Axle for the small wheel of a spur, fixed for life in a stainless steel fork.

Requirements, measured from the middle of the fork:
- The fork's outer faces lie 6 mm to each side, with a 3.5 mm slot in the middle. Both cheeks have a 4.1 mm hole.
- A stainless wheel, 3 mm thick with a 4.4 mm bore, turns on the pin without oil.
- The pin carries 150 N across its axis. It must also tie the cheeks together when the wheel is knocked sideways.
- It may stand no more than 2 mm proud of either cheek and must not snag.
- It sees sweat, rain and grit.
- It goes in from one side. 12,000 are needed a year.

Stainless on dry stainless can gall, so the pin is nickel silver. A 4 mm stem slides through the 4.1 mm holes and leaves the wheel 0.4 mm of play. Strength doesn't set the size: in double shear the stem sees 150 / (2 × 12.6) = 6 MPa.

To tie the cheeks it needs a head at both ends. One is cold headed on the wire. The other is formed on an orbital riveter once the wheel is in place, with a depth stop so that the fork isn't squeezed. Both heads are 5.5 mm across, which gives a bearing ring 0.7 mm wide round each hole. They are 1.3 mm high, and a 0.9 mm radius on the rim keeps them from snagging.

The part in CadQuery (millimetres):

```python
"""Rowel pin. As riveted: the far head is upset like the near one."""

import cadquery as cq

SHANK_W = 12  # across the fork, whose cheeks bear a sideways knock on the rowel
PIN_D = 4
PIN_HEAD_D, PIN_HEAD_H, PIN_HEAD_R = 5.5, 1.3, 0.9

head = (
    cq.Workplane("XY", origin=(0, 0, SHANK_W / 2))
    .circle(PIN_HEAD_D / 2)
    .extrude(PIN_HEAD_H)
    .faces(">Z")
    .edges()
    .fillet(PIN_HEAD_R)
)

pin = (
    cq.Workplane("XY")
    .cylinder(SHANK_W, PIN_D / 2)
    .union(head)
    .union(head.mirror("XY"))  # far head
)

result = pin
```
